Under each rear motor of a spraying drone hangs a stalk with a spinning spray disc. Your part joins the stalk to the motor's mount and lets the farmer set its tilt by a hand knob.

Datum: the knob's axis, where it crosses the arm's middle plane; z up, y along the axis. The mount's flat underside is at z 44, with M5 threads at x ±16, y 0, and a cable comes down through a 12 mm hole between them. The stalk is 40 mm round and reaches up to z 22. On its side is a round boss, 26 mm across, with its face at y 27 and an M6 thread in it. The knob's bolt reaches 17 mm past the knob's face.

Stalk and disc weigh about 0.5 kg, some 200 mm down, and shake with the motor. Pesticide runs over everything. 20,000 a year.

The load is small, but it shakes and is wet with chemicals. Glass-filled nylon, PA6-GF30, is stiff enough and needs no coating, and 20,000 a year pays for a mould.

The bracket is an L. A shelf, 50 × 44 mm, lies flat under the mount and has holes for the two screws and the cable. Its top is 3.4 mm thick, with side walls that reach down to z 26. As the stalk tilts, the edge of its top sweeps a radius of 30 mm, which stays clear of both.

From one edge a cheek hangs down past the knob. Its inner face is at y 27, flat against the stalk's boss, so the knob clamps the stalk by friction at any tilt. The cheek is a 3.5 mm web inside a 3 mm rim, which makes it stiff without a thick section that would sink. A 13 mm boss carries the knob's force straight through to the stalk. It ends at y 37, so the bolt gets 7 mm into the thread.

The part in FreeCAD (millimetres):

```python
"""Stalk bracket. A shelf under the motor seat with a ribbed cheek, against which the knob clamps the stalk."""

import math
import FreeCAD as App
import Part
from FreeCAD import Vector

SIDES = (-1, 1)
DRAFT = 1


def tan(a): return math.tan(math.radians(a))


def both(points): return [(s * x, *rest) for x, *rest in points for s in SIDES]


HEAD_FLOOR = -28
KNOB_AT = (-5, 0, -72)
STALK_PAD = 27
BRACKET_EARS = 16


def outline(points, y):
    """A wire through corners (x, z, radius) in the upright plane at y."""
    spots, path = [Vector(x, y, z) for x, z, r in points], []
    for k, p in enumerate(spots):
        radius = points[k][2]
        if not radius:
            path.append([p])
            continue
        a = (spots[k - 1] - p).normalize()
        b = (spots[(k + 1) % len(spots)] - p).normalize()
        half = a.getAngle(b) / 2
        reach = radius / math.tan(half)
        middle = (a + b).normalize() * (radius / math.sin(half) - radius)
        path.append([p + a * reach, p + middle, p + b * reach])
    edges = []
    for a, b in zip(path, path[1:] + path[:1]):
        if len(a) == 3:
            edges.append(Part.Arc(*a).toShape())
        edges.append(Part.LineSegment(a[-1], b[0]).toShape())
    return Part.Wire(edges)


def corners(w, h, r=0, at=(0, 0)):
    return [(at[0] + a * w / 2, at[1] + b * h / 2, r) for a, b in ((-1, -1), (1, -1), (1, 1), (-1, 1))]


def inset(points, wall):
    """The corners of an anticlockwise outline, each side moved in by the wall."""
    spots, moved = [Vector(p[0], p[1], 0) for p in points], []
    for k, p in enumerate(spots):
        a = (p - spots[k - 1]).normalize()
        b = (spots[(k + 1) % len(spots)] - p).normalize()
        step = (b - a) * (wall / a.cross(b).z)
        moved.append((p.x + step.x, p.y + step.y))
    return moved


def prism(points, start, end, draft, edge=0):
    """The outline drawn out along y, narrowing by its draft; edge rounds the far end."""
    shrink = abs(end - start) * tan(draft)
    far = [(x, z, p[2] - shrink if p[2] else 0) for (x, z), p in zip(inset(points, shrink), points)]
    body = Part.makeLoft([outline(points, start), outline(far, end)], True, True)
    if edge:
        rim = [e for e in body.Edges if all(abs(v.Y - end) < 1e-4 for v in e.Vertexes)]
        body = body.makeFillet(edge, rim)
    return body


def peg(at, direction, d, height, draft=0):
    return Part.makeCone(d / 2, d / 2 - height * tan(draft), height, at, direction)


BRACKET_TOP, CHEEK_T, KNOB_Y = HEAD_FLOOR - KNOB_AT[2], 3.5, STALK_PAD + 10
BRACKET_HOLES = [((0, 0), 12), *((at, 5.7) for at in both([(BRACKET_EARS, 0)]))]
BRACKET_CHEEK = [(-25, BRACKET_TOP, 0), (-28, -5, 20), (-18, -50, 12), (18, -50, 12), (28, -5, 20), (25, BRACKET_TOP, 0)]

# Cheek, hollowed from the knob's side to leave a rim
bracket = prism(BRACKET_CHEEK, STALK_PAD, KNOB_Y - 0.5, DRAFT)
hollow = [(x, z, 9 if z < 0 else 2) for x, z in inset(BRACKET_CHEEK, 3)]
bracket = bracket.cut(prism(hollow, KNOB_Y, STALK_PAD + CHEEK_T, DRAFT, edge=1.5))

# Knob boss with a rounded root
boss = peg(Vector(0, STALK_PAD, 0), Vector(0, 1, 0), 13, KNOB_Y - STALK_PAD, DRAFT)
bracket = bracket.fuse(boss).removeSplitter()
root = [e for e in bracket.Edges if e.CenterOfMass.distanceToPoint(Vector(0, STALK_PAD + CHEEK_T, 0)) < 0.01]
bracket = bracket.makeFillet(1.5, root)

# Shelf, open below and in front
shelf = prism(corners(50, 20, 0, (0, BRACKET_TOP - 8)), STALK_PAD, STALK_PAD - 44, DRAFT)
bracket = bracket.fuse(shelf).removeSplitter()
room = prism(corners(43, 24, 2, (0, BRACKET_TOP - 15.4)), STALK_PAD - 44, STALK_PAD, 0.6, edge=1.4)
bracket = bracket.cut(room).removeSplitter()
bracket = bracket.cut(Part.makeBox(80, 100, 5, Vector(-40, -50, BRACKET_TOP)))

# Holes for the knob and through the shelf
bracket = bracket.cut(peg(Vector(0, KNOB_Y, 0), Vector(0, -1, 0), 6.8, 10, 0.6))
for (x, y), d in BRACKET_HOLES:
    bracket = bracket.cut(peg(Vector(x, y, BRACKET_TOP), Vector(0, 0, -1), d, 5, DRAFT))

result = bracket.removeSplitter()
Part.show(result)
```
